- Job: the deep half of a closed gearbox in a walking toy. It holds the motor, three gear pins and one end of the crankshaft.
- Datum: crankshaft axis (forward, up) and the joint face with the lid (depth), in mm.
- Gear pins, 2 x 16 steel: at (4.3, -16.2), (14.1, -26.0) and (27.9, -26.0). Their gears start at depths 10.3, 3.8 and 0 and run toward the lid. Pin ends lie at depths 13.5, 10 and 5.5.
- Motor at (37.6, -5.1): can 20 x 15 x 25, front face at depth 0; rear boss 10 across, 2 long; tags 13 apart. A fuse disc, 7.9 x 3, sits under its lower flat at depth 18.
- Crankshaft bush: 7.5 across, flange face at depth 21.9.
- Toy body: three screw pillars at (-22, -20), (51, -37) and (60, -4), faces at depth 26.6. A clip on the crankshaft turns at depth 26.9; other moving parts behind the box begin at 27.6. Above the box, a rim on the sliding wag rod reaches in to depth 25.8, from 13 up and between 26.4 and 35.4 forward; the tail's shaft, 3 across, runs fore and aft at depth 19, 19.5 up.
- Load: 0.2 N m at the crankshaft, about 17 N at its gear teeth.
- Fibres stay out, grease stays in.
- 100,000 a year.

Everything has to load from the lid side, so the base is a deep tray with all its seats facing one way. That also suits a two-part mould: ABS, with drafted walls of about 1.5 mm.

The gear pins need accurate centres more than strength. Each presses into a 1.98 mm blind hole, at least 3 mm deep, in a boss that stops 0.15 mm short of its gear. The bosses are cored from behind to leave a 1.5 mm floor, which avoids sink and keeps the box closed.

The motor sits in a sleeve of its own shape, 0.23 mm larger all round at the mouth and tapering almost to a fit at the floor, so it can't turn. A pocket beside it takes the fuse, and a slot in the floor passes the rear boss and tags. The pocket opens into the gear space, so a shared slot for the fuse's two leads, 7 x 3 mm, would let fibres in and grease out. Instead each lead has a 1.4 mm hole of its own, 3 mm from the other. Round a 1.2 mm lead that leaves 0.1 mm, less than the 0.15 mm round the bush, and the web between the holes is 1.6 mm. The leads are threaded through as the motor goes in, and bend only once they're past the floor. A plug's terminals won't pass these holes, so the leads' far ends are soldered or crimped afterwards.

The bush runs in a 7.8 mm bore with a raised boss for length. Four tapped pillars end in tapered spigots 2 mm past the joint, so the pillars also align the lid. Three flat lugs meet the body's pillars. The back ends at 26.6 mm, 0.3 mm clear of the turning clip and 1 mm clear of the other moving parts behind it. The wag rod's rim passes 0.8 mm above the box's sloping top, and the tail's shaft 2 mm above its level top.

The part in build123d (millimetres):

```python
"""Gearbox base. X is forward, Z up, and depth runs along +Y; the crankshaft's axis is at x = -82, z = 100, and the joint face at y = -19."""

import math
from build123d import *

THIN = 1.5
DRAFT, DEEP_DRAFT = 0.6, 1
PILOT = 2.1
CLEAR = 2.9
WELL_D, WELL_BORE = 8.2, 5.6  # cored pillars that reach from a shell's wall to a screw
SEAT, GRIP = 2.0, 8.0  # plastic under a screw's head, and round its thread
SPIGOT_D, SPIGOT_H, SPIGOT_TAPER, SPIGOT_PLAY = 5.2, 2, 5, 0.1  # the pillars of two shells nest, and so set them in register
CRANK = (-82, 100)


def toward(at, reach, degrees):
    """The point at that reach and angle from another."""
    return at[0] + reach * math.cos(math.radians(degrees)), at[1] + reach * math.sin(math.radians(degrees))


PINION, WHEEL, CRANK_WHEEL = 10, 36, 32  # teeth
FINE = 0.6
COARSE = 0.8
BELT_SPAN = 23
TO_SECOND, TO_FIRST, TO_PULLEY, TO_MOTOR = -75, -45, 0, 65  # the way from each axis to the next, starting at the crank
SECOND = toward(CRANK, COARSE * (PINION + CRANK_WHEEL) / 2, TO_SECOND)
FIRST = toward(SECOND, FINE * (PINION + WHEEL) / 2, TO_FIRST)
PULLEY = toward(FIRST, FINE * (PINION + WHEEL) / 2, TO_PULLEY)
MOTOR = toward(PULLEY, BELT_SPAN, TO_MOTOR)
GEARBOX = [(-98, 116), (-72, 116), (-28.5, 106), (-28.5, 72), (-42, 60), (-92, 60), (-98, 85)]
GEARBOX_SCREWS = [(-64, 105.5), (-37, 77), (-84, 68), (-63, 90)]
GEARBOX_LUGS = [(-104, 80), (-31, 63), (-22, 96)]
BOX_Y = 7.6
BOX_SPLIT_Y = -19
GEAR_PIN_D, GEAR_PIN_L, GEAR_PIN_OUT = 2, 16, 2.3  # shut in between blind holes; so much stands out toward the lid
SECOND_Y, FIRST_Y, PULLEY_Y = -8.7, -15.2, -19  # where each pinion starts
SECOND_FACES, FIRST_FACES, PULLEY_FACES = (7, 3.5), (4.5, 3), (4.2, 4)  # widths of pinion and wheel
MOTOR_CAN = (20, 15, 25)  # 130 size
MOTOR_FUSE_D = 7.9
FUSE_LEAD_D, FUSE_LEAD_X = 1.2, 1.5  # each lead has its own close hole in the floor, so far to either side of the motor's axis
BUSH_D = 7.5
BUSH_Y = (2.9, -16.8)  # where the flanges bear on base and lid


def sheet(axis, level):
    """The plane across an axis, on which (u, v) are the other two coordinates in their order."""
    return {"x": Plane((level, 0, 0), (0, 1, 0), (1, 0, 0)), "y": Plane((0, level, 0), (1, 0, 0), (0, -1, 0)), "z": Plane((0, 0, level))}[axis]


def heading(axis, length):
    return Vector(*(length * (axis == name) for name in "xyz"))


def post(axis, at, d, root, tip, draft=DRAFT):
    """A round post or core pin from root to tip, d across at the tip."""
    base, length = Plane(sheet(axis, root).from_local_coords(at), z_dir=heading(axis, tip - root)), abs(tip - root)
    if not draft:
        return Solid.make_cylinder(d / 2, length, base)
    return Solid.make_cone(d / 2 + length * math.tan(math.radians(draft)), d / 2, length, base)


def drawn(axis, outline, root, tip, draft=DRAFT):
    """An outline drawn from root to tip, narrowing by the draft."""
    face, way = sheet(axis, root) * outline.face(), heading(axis, tip - root)
    face = face if face.normal_at().dot(way) > 0 else -face
    return Solid.extrude_taper(face, way, draft) if draft else Solid.extrude(face, way)


def outline(corners, radius=0.0):
    with BuildSketch() as shape:
        Polygon(*corners, align=None)
        if radius:
            fillet(shape.vertices(), radius)
    return shape.sketch


def rib(axis, u0, u1, v0, v1, root, tip, draft=DRAFT, radius=0.0):
    """A rib or pocket with those sides at its root."""
    return drawn(axis, outline([(u0, v0), (u1, v0), (u1, v1), (u0, v1)], radius), root, tip, draft)


def slot(a, b, width):
    with BuildSketch() as shape:
        SlotCenterPoint(((a[0] + b[0]) / 2, (a[1] + b[1]) / 2), b, width)
    return shape.sketch


def well(axis, at, outside, tip):
    """The pillar of a screw well, from beyond a shell's wall to its tip."""
    return post(axis, at, WELL_D, outside, tip, DEEP_DRAFT)


def well_bores(axis, at, outside, tip, tapped):
    """What cores a pillar out, and its pilot or clearance hole."""
    way = math.copysign(1, outside - tip)
    floor = tip + way * (GRIP if tapped else SEAT)
    return [post(axis, at, WELL_BORE, outside, floor, DEEP_DRAFT), post(axis, at, PILOT - 0.15 if tapped else CLEAR, floor + way, tip - 5 * way, DRAFT * tapped)]


def spigot(axis, at, outside, seam):
    """The tapered end of a tapped pillar, which stands past the seam."""
    way = math.copysign(1, outside - seam)
    return post(axis, at, SPIGOT_D, seam + way, seam - way * SPIGOT_H, SPIGOT_TAPER)


def joint_bores(axis, at, outside, seam, tapped):
    """The bores of a pillar that meets the other shell's; the one that takes the screw's head has the spigot's socket."""
    way = math.copysign(1, outside - seam)
    if tapped:
        return well_bores(axis, at, outside, seam - way * SPIGOT_H, True)
    tip = seam + way * SPIGOT_H
    return [*well_bores(axis, at, outside, tip, False), post(axis, at, SPIGOT_D + SPIGOT_PLAY, seam - 2 * way, tip, SPIGOT_TAPER)]


GEAR_PINS = [(SECOND, SECOND_Y, sum(SECOND_FACES)), (FIRST, FIRST_Y, sum(FIRST_FACES)), (PULLEY, PULLEY_Y, sum(PULLEY_FACES))]
GEAR_PIN_SEATS = [(at, y - width - GEAR_PIN_OUT + GEAR_PIN_L) for at, y, width in GEAR_PINS]  # floors of the holes in the base


def can_outline(more):
    """Section of the 130 motor, with that much round it."""
    with BuildSketch() as shape:
        Circle(MOTOR_CAN[0] / 2 + more)
        Rectangle(MOTOR_CAN[0] + 10, MOTOR_CAN[1] + 2 * more, mode=Mode.INTERSECT)
    return shape.sketch


def gearbox_half(outside, tapped):
    way = math.copysign(1, outside - BOX_SPLIT_Y)
    with BuildSketch() as inner:
        add(outline(GEARBOX, 7))
        offset(amount=-THIN)
    with BuildPart() as half:
        add(drawn("y", outline(GEARBOX, 7), *((outside, BOX_SPLIT_Y) if tapped else (BOX_SPLIT_Y, outside))))
        add(drawn("y", inner.sketch, BOX_SPLIT_Y, outside - way * THIN), mode=Mode.SUBTRACT)
        add([well("y", at, outside - way, BOX_SPLIT_Y) for at in GEARBOX_SCREWS])
        if tapped:
            add([spigot("y", at, outside, BOX_SPLIT_Y) for at in GEARBOX_SCREWS])
        add([bore for at in GEARBOX_SCREWS for bore in joint_bores("y", at, outside, BOX_SPLIT_Y, tapped)], mode=Mode.SUBTRACT)
        add(post("y", CRANK, BUSH_D + 3, outside - way, BUSH_Y[not tapped] + 0.1 * way))
        add(post("y", CRANK, BUSH_D + 0.3, outside, BUSH_Y[not tapped]), mode=Mode.SUBTRACT)
    return half.part


floor, mouth, seat = BOX_Y - THIN, BOX_SPLIT_Y + 5, Pos(MOTOR[0], 0, MOTOR[1])
with BuildPart() as base:
    add(gearbox_half(BOX_Y, True))
    add(seat * drawn("y", can_outline(2), floor + 1, mouth, DEEP_DRAFT))
    add(seat * drawn("y", can_outline(0.23), mouth, floor), mode=Mode.SUBTRACT)
    add(seat * rib("y", -MOTOR_FUSE_D / 2 - 0.5, MOTOR_FUSE_D / 2 + 0.5, -MOTOR_CAN[1] / 2 - 4, 0, mouth, floor), mode=Mode.SUBTRACT)
    add([post("y", at, 5, floor + 1, y + 0.15, DEEP_DRAFT) for at, y, _ in GEAR_PINS])
    for at, way in zip(GEARBOX_LUGS, (0, 135, 180)):
        add(drawn("y", slot(at, toward(at, 6.5, way), 8.6), BOX_Y, floor, 0))
    add([*(post("y", at, GEAR_PIN_D - 0.02, y, y - GEAR_PIN_L, 0) for at, y in GEAR_PIN_SEATS), *(post("y", at, 2.6, BOX_Y, y + THIN, DEEP_DRAFT) for at, y in GEAR_PIN_SEATS),
         *(post("y", at, CLEAR, floor, BOX_Y, 0) for at in GEARBOX_LUGS),
         seat * drawn("y", slot((-3, 0), (3, 0), 10.2), floor, BOX_Y, 0),
         *(seat * post("y", (x, -9), FUSE_LEAD_D + 0.2, floor, BOX_Y, 0) for x in (-FUSE_LEAD_X, FUSE_LEAD_X))], mode=Mode.SUBTRACT)

result = base.part
```
